This core carries the winding of a 20-pole, three-phase generator that runs at 125 Hz.

- Rotor inside it: 90.4 mm diameter, 48 mm long, centred on the core's mid-length.
- Winding: 24 coils, each round its own tooth, 16 turns of four 0.8 mm strands. A needle lays them from the bore. Each slot also holds 0.25 mm lining paper and a 1 mm wedge.
- Peak flux through a coil: about 0.39 mWb.
- Housing: two aluminium halves with 135 mm seats, one shrunk on, one sliding. Shoulders stand 24 mm behind and 25 mm ahead of mid-length. Heat leaves through these seats.
- Four M4 screws run lengthwise on a 136 mm circle, 90° apart.
- Braking torque 25 N m, which must hold even if the warm housing loosens.
- 10,000 a year.

Flux sets the iron. A 5 mm tooth over 48 mm carries 0.39 mWb / 240 mm² = 1.6 T, and the 3.3 mm ring behind the slots carries about half of that flux at 1.2 T. Both stay short of hard saturation. The core is a stack of 0.5 mm M400-50A laminations, stamped and interlocked, which limits eddy currents at 125 Hz.

The bore is 92 mm, for a 0.8 mm air gap. Teeth have parallel sides, so the slots widen outwards and end in a round bottom that paper can follow. Slot mouths are 3.5 mm wide for the needle and wire.

The screws pass through four notches of 2.25 mm radius in the back. They sit behind teeth, where 4.8 mm of iron remains to the nearest slot, so they do not choke the flux. They also key the core: 25 N m is about 92 N on each screw.

CAD program (build123d, mm):

```python
"""Stator core."""

from math import cos, radians, sin, tan
from build123d import *

SCREWS = 4
SCREW_R = 68
CLEAR_D = 4.5
STATOR_D = 135
STATOR_BORE = 92
STACK = 48
SLOTS, TOOTH_W, SLOT_TOP, SLOT_CENTRE, MOUTH = 24, 5, 47, 59, 3.5
CORE_Z = STACK / 2
SLOT_PITCH = 360 / SLOTS
SLOT_ROUND = SLOT_CENTRE * sin(radians(SLOT_PITCH / 2)) - TOOTH_W / 2


def polar(r, angle):
    return r * cos(radians(angle)), r * sin(radians(angle))


def slot_flank(top, inset=0):
    """The ends of a slot's straight side, which lies along a parallel-sided tooth."""
    lean, off = radians(SLOT_PITCH / 2), TOOTH_W / 2 + inset
    return Vector(top, top * tan(lean) - off / cos(lean)), Vector(SLOT_CENTRE, 0) + polar(SLOT_ROUND - inset, 90 + SLOT_PITCH / 2)


def slot_section(top, inset=0):
    near, far = slot_flank(top, inset)
    with BuildSketch() as section:
        with BuildLine():
            Polyline(far, near, (near.X, -near.Y), (far.X, -far.Y))
            ThreePointArc((far.X, -far.Y), (SLOT_CENTRE + SLOT_ROUND - inset, 0), far)
        make_face()
    return section.sketch


def slots():
    return PolarLocations(0, SLOTS, SLOT_PITCH / 2)


def lamination(r, notch_r):
    with BuildSketch() as sheet:
        Circle(r)
        Circle(STATOR_BORE / 2, mode=Mode.SUBTRACT)
        with slots():
            add(slot_section(SLOT_TOP), mode=Mode.SUBTRACT)
            with Locations((SLOT_TOP, 0)):
                Rectangle(MOUTH, MOUTH, mode=Mode.SUBTRACT)
        with PolarLocations(SCREW_R, SCREWS):
            Circle(notch_r, mode=Mode.SUBTRACT)
    return sheet.sketch


d = STATOR_D

with BuildPart() as core:
    extrude(lamination(d / 2, CLEAR_D / 2), amount=CORE_Z, both=True)

result = core.part
```
